Two of these connect a robot's tilting wrist body to the bearings in the fork round it, one on each side; 200 a year. Levels count outward from the body's face.

The body has a recess 5 mm deep, 115 mm wide on one side and 115.8 on the other. A 2 mm shim lies on its face, ground at assembly. A 160 × 190 shaft seal sits in the fork from level 5 to 17, with grease outside it. The bearing's inner ring, 115 bore and 28 wide, starts at 19. A ring gear with the same bore follows it and must be centred.

Twelve M8 screws on a 139 circle clamp gear, ring, hub and shim to the body. A cable clamp 82 mm across must pass through the middle. Each side carries up to 1,100 Nm. The hub enters from outside, through the fork.

The hub is a stepped sleeve, so it is turned from 42CrMo4 hollow bar and drilled on the mill. One diameter, 115 mm less 0.04, serves recess, bearing and gear. It stands 3 mm into the recess and 6 mm past the bearing, enough to centre the gear. The same hub fits both sides: it locates in the tight recess and floats in the wide one.

Between shim and bearing it grows to 160 mm. That collar is the bearing's shoulder, and its rim is the seal's land, plunge-ground so that no spiral marks pump grease out. A 30° lead-in eases the lip on as the hub goes in.

Torque passes by friction through the clamped faces: 12 × 25 kN × 0.15 × 0.0695 = 3.1 kNm, against 1.1. The sleeve itself therefore only centres, and a 6 mm wall is enough. This leaves a 103 mm bore for the cable clamp.

The model, in OpenSCAD:

```openscad
// A5 hub.

$fn = 96;

PLAY = 0.02;  // off a spigot's radius
LEAD = 1;  // lead-in chamfers
CLEAR = 9;  // M8

// Bearing
bearing_bore = 115;
bearing_width = 28;
bearing_holes = 12;
inner_circle = 139;

HUB_PROUD = 6;  // the spigot centres the gear or scale
SHIM = 2;

// Cheek
face = 103;
seat = 122;
hub = 80;
hub_wall = 6;
pilot_depth = 3;

// Off a shaft's radius, where it enters a seal against the lip: DIN 3760.
seal_lead = 3.5;
seal_lead_length = 6.06;  // 30 degrees

// Levels from the link's face.
length = seat - face;
top = length + bearing_width + HUB_PROUD;
pilot = bearing_bore / 2 - PLAY;
bore = bearing_bore / 2 - hub_wall;

eps = 0.1;

// It bridges the gap from the inner link to the bearing, and the seal runs on it.
module hub_turning() {
    rotate_extrude($fn = 360)
        polygon([
            // outside
            [pilot - LEAD, -pilot_depth],
            [pilot, LEAD - pilot_depth],
            [pilot, SHIM],
            [hub - seal_lead, SHIM],
            [hub, SHIM + seal_lead_length],
            [hub, length],
            [pilot, length],
            [pilot, top - LEAD],
            [pilot - LEAD, top],
            // bore
            [bore + LEAD, top],
            [bore, top - LEAD],
            [bore, LEAD - pilot_depth],
            [bore + LEAD, -pilot_depth]
        ]);
}

// A bolt circle that straddles the axes.
module hub_screws() {
    for (k = [0 : bearing_holes - 1])
        rotate([0, 0, (k + 0.5) * 360 / bearing_holes])
            translate([inner_circle / 2, 0, SHIM - eps])
                cylinder(d = CLEAR, h = length - SHIM + 2 * eps);
}

difference() {
    hub_turning();
    hub_screws();
}
```
